- Closes the lower end of a hollow ASA head on a pool cleaner, and lets two tubes into it.
- Datum: the plane of the tubes' ends, and the point midway between them. Positive is into the head.
- Tubes: ASA, 34 mm outside, 30 bore, 47 mm between centres, one in front of the other; they come from below and end at 0.
- Head: its open edge lies at -14 with a 2.5 mm wall. Its outside passes through 56.8 mm in front, creases at 43 (±22.6 sideways), flanks at ±38, creases at -36 (±28.5), and 51.3 mm behind, joined by arcs.
- A strap up to 18 mm wide passes close behind the edge, its inner face 52.2 mm from the middle.
- Loads: 30 kPa of suction inside, about 140 N on the closed area; 80 N of pull along the tubes; a hand on the head, which pushes on one tube with about 250 N and pulls the other with about 210 N.
- Airtight for the product's life, in sun and chlorine.
- Yearly number: 50,000.

Head and tubes are ASA and never need to part again, so this is an ASA moulding, solvent-cemented to both.

Two sockets, 22 mm deep, take the tubes and end on a shoulder with a 31 mm opening, just wider than the tube's bore. They taper by about half a millimetre, which leads the tube in and leaves room for cement.

The face is 2.5 mm thick. Its rim follows the head's outline and stands at most 0.4 mm proud, which covers the seam and still clears the strap. A lip reaches 4 mm into the head with 0.2 mm of play at its root. It centres the cap and gives a lap of about 1,100 mm²; 80 N on that is 0.07 MPa.

Suction pushes the cap against the head's edge and closes the joint. The cement in a socket sees 250 / (π × 34 × 22) = 0.11 MPa. The cavity forms the face and the sockets, and the mould parts at the widest line of the rim.

The part in CadQuery (millimetres):

```python
"""Head cap. X runs along the tubes into the head, and the tubes' ends, the brief's 0, lie at X = 523; Y points to the front."""

import cadquery as cq

wall = 2.5
play = 0.2  # between mouldings that nest
tube_pitch = 47
tube_to = 523
tube_v = tube_pitch / 2
socket_r = 19.5
socket_bore, socket_mouth, port_r = 17.05, 17.28, 15.5  # tapered sockets for solvent cement
head_rows = [(509, 56.8, 43, 22.6, 38, -36, 28.5, -51.3), (524, 56.3, 41, 22.7, 37.2, -34.3, 27.7, -50.8), (553, 55.3, 35, 22.2, 35.3, -29, 25.9, -49.7),
             (583, 52.8, 27.5, 20.3, 32.8, -23.7, 23.5, -46.3), (611, 42, 23.4, 19, 30.6, -21.6, 21.6, -37), (627, 29.5, 22.6, 18.8, 29.5, -20.8, 20.8, -29.5)]
head_from = 501
head_seam = head_rows[0][0]
head_lip = 4


def mirrored(points):
    """Points on the +y side, followed by their images."""
    return [*points, *[(x, -y) for x, y in reversed(points) if y]]


def head_section(row, inset, s):
    """Four arcs: a hump over each tube, and the two flanks. Set in, they meet in mitres, so that the wall stays even at the creases."""
    _, front, v0, y0, half, v1, y1, rear = row
    points = [cq.Vector(x, y, 0) for x, y in mirrored([(front, 0), (v0, y0), (0, half), (v1, y1), (rear, 0)])]
    centres = [cq.Edge.makeThreePointArc(points[k - 1], points[k], points[k + 1]).arcCenter() for k in range(0, 8, 2)]
    for k, point in enumerate(points):
        a, b = ((point - centres[arc // 2 % 4]).normalized() for arc in (k, k + 1))
        points[k] = point - (a + b) * (inset / (1 + a.dot(b)))
    figure = cq.Workplane("YZ", origin=(s, 0, 0)).moveTo(points[-1].x, points[-1].y)
    for k in range(0, 8, 2):
        figure = figure.threePointArc((points[k].x, points[k].y), (points[k + 1].x, points[k + 1].y))
    return figure.close().val()


def head_loft(row, sections, ruled=False):
    """A solid through sections (s, inset)."""
    return cq.Workplane(obj=cq.Solid.makeLoft([head_section(row, inset, s) for s, inset in sections], ruled))


row, floor = head_rows[0], head_from + wall
result = (
    head_loft(row, [(head_from, 2), (head_from + 2, -0.25), (head_seam - 1, -0.4), (head_seam, 0.3)], ruled=True)
    .union(head_loft(row, [(head_seam, wall + play), (head_seam + head_lip, wall + play + 0.35)]))
    .cut(head_loft(row, [(floor, wall + 2), (head_seam + head_lip, wall + 1.85)]))
)
for v in (tube_v, -tube_v):
    socket = (
        cq.Workplane("XY", origin=(0, v, 0))
        .polyline([(floor, 0), (floor, socket_r + 0.8), (head_seam + head_lip, socket_r + 0.3), (tube_to + 2, socket_r - 0.3), (tube_to + 2, 0)])
        .close()
        .revolve(360, (0, 0, 0), (1, 0, 0))
    )
    bore = (
        cq.Workplane("XY", origin=(0, v, 0))
        .polyline([(head_from, 0), (head_from, socket_mouth + 0.5), (head_from + 0.6, socket_mouth), (tube_to, socket_bore), (tube_to, port_r),
                   (tube_to + 2, port_r), (tube_to + 2, 0)])
        .close()
        .revolve(360, (0, 0, 0), (1, 0, 0))
    )
    result = result.union(socket).cut(bore)
```
